A winch's output shaft must turn the small gear train of its position sensor, and this part makes the link. All is on one axis; z = 0 is the lower face of the wheel that it drives: acetal, module 0.3, 27 teeth, 20°, shift -0.2, 1.5 mm wide, 6.3 mm away, at 1.8 to 1. Above, the output shaft is 5 mm across and ends at z 4.8, with a slot 1.5 wide and 1.5 deep across it and a 2.2 mm bore up its middle. Between them a lid, z 1.8 to 2.9 with a collar up to z 3.7, has a 4.2 mm hole through both. From below comes the sensor's 2 mm brass shaft, which turns slower and ends at z 1.6; use it as the bearing. Another gear's top is at z -0.3. Torque peaks at about 5 mN m. Any play against the output shaft becomes sheet error. The shaft is pushed on blind from above. One per winch, 15,000 a year.

Play at the slot matters most. A plain blade 3.4 mm wide with 0.1 mm of play would rock 0.1/3.4 rad = 1.7° each way. So the blade is 1.4 mm thick and carries four crush ribs that measure 1.58 mm across. They wedge in the 1.5 mm slot. Sloped edges at the tip lead the slot over it.

The gear has 15 teeth for 1.8:1, with a shift of +0.2, and is 1.5 mm high like its wheel. Its bore is 2.02 mm and 1.65 mm deep, so it runs on the sensor's shaft in the plane of its own teeth and tooth force doesn't tilt it.

A 3.8 mm hub ends at z 2.6, inside the lid's hole, with 0.2 mm a side, and the narrower blade goes on through. It is smaller than the tooth roots, so teeth, hub and blade all draw from one side of the mould. Acetal runs well on brass at 5 mN m. The bore is milled after moulding for its 0.02 mm fit.

The model, in CadQuery:

```python
"""Spindle pinion. It runs on the end of the sensor's shaft, in the plane of its teeth. Four crush ribs wedge its blade in the output gear's slot."""

from math import acos, cos, degrees, radians, sin, tan
import cadquery as cq

LEAD_IN = 0.3
FIT = 0.1  # play where a moulded face locates or runs


class Gear:
    def __init__(self, module, teeth, shift, backlash, angle=20):
        self.module, self.teeth, self.shift = module, teeth, shift
        self.backlash, self.angle = backlash, angle


SPINDLE_PINION = Gear(0.3, 15, 0.2, 0)


def tip_d(gear):
    return gear.module * (gear.teeth + 2 + 2 * gear.shift)


def root_d(gear):
    return gear.module * (gear.teeth - 2.5 + 2 * gear.shift)


END_PLAY, FLOAT = 0.05, 0.2  # over the sensor's shaft in the bore, and between the blade's tip and the slot's floor
GEAR_EDGE = 0.15
Z_SHAFT = 21.7
DRIVE_SLOT_W = 1.5
DRIVE_SLOT_DEPTH = 1.5
CLOSE = 0.02
CRUSH_R, CRUSH = 0.3, 0.04  # crush ribs, and how far each is drawn into the face that it grips
Z_SENSOR = 12.7
Z_HIGH_MESH = 16.9
SMALL_GEAR_H = 1.5
SPINDLE_D = 3.8
SPINDLE_HUB_H = 2.6
BLADE_W = 3.4
BLADE_RIB_PITCH = 2.6
SENSOR_SHAFT_D = 2
SENSOR_SHAFT_L = 5.8
SPINDLE_BORE_H = Z_SENSOR + SENSOR_SHAFT_L + END_PLAY - Z_HIGH_MESH


def teeth(gear):
    """Involute outline, with a tooth on +x."""
    pitch_r, angle = gear.module * gear.teeth / 2, radians(gear.angle)
    base_r, root_r, tip_r = pitch_r * cos(angle), root_d(gear) / 2, tip_d(gear) / 2
    thickness = gear.module * (radians(90) + 2 * gear.shift * tan(angle)) - gear.backlash

    def half_angle(r):
        roll = acos(min(base_r / r, 1))
        return degrees(thickness / (2 * pitch_r) + tan(angle) - angle - tan(roll) + roll)

    def point(r, turn):
        return r * cos(radians(turn)), r * sin(radians(turn))

    flank = [root_r + (tip_r - root_r) * k / 5 for k in range(6)]
    step = 360 / gear.teeth
    outline = cq.Workplane("XY").moveTo(*point(root_r, -half_angle(root_r)))
    for k in range(gear.teeth):
        middle = k * step
        rising = [point(r, middle - half_angle(r)) for r in flank]
        falling = [point(r, middle + half_angle(r)) for r in reversed(flank)]
        outline = (
            outline.spline(rising[1:], includeCurrent=True)
            .threePointArc(point(tip_r, middle), falling[0])
            .spline(falling[1:], includeCurrent=True)
            .threePointArc(point(root_r, middle + step / 2), point(root_r, middle + step - half_angle(root_r)))
        )
    return outline.close()


top, half = Z_SHAFT + DRIVE_SLOT_DEPTH - FLOAT - Z_HIGH_MESH, DRIVE_SLOT_W / 2

blade = (
    cq.Workplane("XY", origin=(0, 0, SPINDLE_HUB_H))
    .rect(BLADE_W, DRIVE_SLOT_W - FIT)
    .extrude(top - SPINDLE_HUB_H)
    .rarray(BLADE_RIB_PITCH, 2 * (half + CRUSH - CRUSH_R), 2, 2)
    .circle(CRUSH_R)
    .extrude(top - SPINDLE_HUB_H)
)
lead_in = (
    cq.Workplane("YZ")
    .pushPoints([(-half - FIT, top), (half + FIT, top)])
    .polygon(4, 2 * (LEAD_IN + FIT))
    .extrude(BLADE_W, both=True)
)

spindle = (
    teeth(SPINDLE_PINION)
    .extrude(SMALL_GEAR_H)
    .faces(">Z")
    .workplane()
    .circle(SPINDLE_D / 2)
    .extrude(SPINDLE_HUB_H - SMALL_GEAR_H)
    .union(blade)
    .cut(lead_in)
    .faces("<Z")
    .workplane()
    .cskHole(SENSOR_SHAFT_D + CLOSE, SENSOR_SHAFT_D + 2 * GEAR_EDGE, 90, SPINDLE_BORE_H)
)

result = spindle
```
